- Lets a fingertip work a slide switch that sits inside the belly of a small flying toy.
- Datum: inner face of the belly floor, at the centre of its slot; z up.
- Slot: 6.3 mm along the travel, 4.1 mm across, through a floor 0.7 mm thick.
- Switch: its underside is at z 1.8. A knob 1.5 mm square hangs from it down to z -0.2 and moves 1 mm either way from the centre.
- A wall stands outside the belly, 4.1 mm to one side of the slot's centre.
- The slot should stay covered at both ends of the travel.
- It is dropped in before the switch comes down on it. Push: up to 10 N.
- 100,000 a year.

Floor and switch leave a gap of 1.8 mm, which can trap the piece without any fastening. A flange 1.4 mm thick lies in it and leaves 0.4 mm free. It is 9 x 5.1 mm: after 1 mm of travel its end is still 3.5 mm from the slot's centre, past the slot's 3.15 mm, so the slot stays covered.

A nub 3.5 mm square goes down through the slot and stands 1.2 mm proud of the belly. At the end of its travel it still has 0.4 mm to the slot's end, so the switch's own stops do the work. Two small ridges on its tip give the fingertip grip.

A 1.7 mm square pocket takes the knob, with a flared mouth because the switch comes down blind. The mouth catches a knob up to 0.45 mm off, but the loose piece can lie 1.4 mm either way in its slot and the knob 1 mm, so they can be 2.4 mm apart. Before the switch is fastened down, the nub is therefore slid from below until the knob drops in. The pocket leaves walls of 0.9 mm round the knob.

The pocket goes 2.15 mm down from the flange's top, which leaves 0.55 mm under the knob's tip when the piece rests on the belly floor. Pushed up, the flange meets the switch's body after 0.4 mm, with 0.15 mm still free under the knob, so the body takes the 10 N. A pocket 1.85 mm deep would meet the knob after only 0.25 mm and put the whole push on it. Under the pocket 1.2 mm of nub is left. The piece is moulded in ABS, stiff enough to carry the knob along with only the pocket's 0.2 mm of lost motion.

CAD program (build123d, mm):

```python
"""Switch cap. A slider, trapped between belly and switch, that takes the knob along and covers its slot. The origin lies 13.7 mm below the brief's datum, which is at FLOOR"""

import math
from build123d import *

WALL = 0.7  # thickness of the belly floor
DRAFT = 0.6
PLAY = 0.2
BELLY = 13
FLOOR = BELLY + WALL
BOARD_Z = 19
SWITCH_SIZE = (9, 3.6, 3.5)
SWITCH_THROW = 2
KNOB = 1.5
KNOB_LONG = 2
CAP_NUB = 3.5
CAP_Z, CAP_THICK, CAP_FLANGE = FLOOR + 0.05, 1.4, (CAP_NUB + 2 * SWITCH_THROW + 1.5, CAP_NUB + 1.6)


def lean(high, angle=DRAFT):
    return high * math.tan(math.radians(angle))


def about(middle, size):
    return middle - size / 2, middle + size / 2


def pad(x, y, z0, z1, taper=DRAFT, corner=0, mode=Mode.ADD):
    """A block or pocket over the spans x and y at z0, narrowing towards z1."""
    sections = []
    for z, less in ((z0, 0), (z1, lean(abs(z1 - z0), taper))):
        with BuildSketch(Plane.XY.offset(z)) as section:
            with Locations((sum(x) / 2, sum(y) / 2)):
                Rectangle(abs(x[1] - x[0]) - 2 * less, abs(y[1] - y[0]) - 2 * less)
            if corner:
                fillet(section.vertices(), corner - less)
        sections.append(section.sketch)
    loft(sections, ruled=True, mode=mode)


flange, tip = CAP_Z, BELLY - 1.2
with BuildPart() as cap:
    pad(about(0, CAP_FLANGE[0]), about(0, CAP_FLANGE[1]), flange + CAP_THICK, flange, 1, 0.6)
    pad(about(0, CAP_NUB), about(0, CAP_NUB), flange, tip, 1, 0.5)
    for x in (-0.9, 0.9):
        pad(about(x, 1.2), about(0, CAP_NUB - 0.8), tip, tip - 0.3, 15)
    # Pocket of the knob, so deep that a push lands the flange on the switch's body and not the pocket's floor on the knob
    pad(about(0, KNOB + PLAY), about(0, KNOB + PLAY), BOARD_Z - SWITCH_SIZE[2] - KNOB_LONG - 0.5, BOARD_Z, 0, mode=Mode.SUBTRACT)
    pad(about(0, KNOB + PLAY), about(0, KNOB + PLAY), flange + CAP_THICK - 0.5, flange + CAP_THICK, -35, mode=Mode.SUBTRACT)

result = cap.part
```
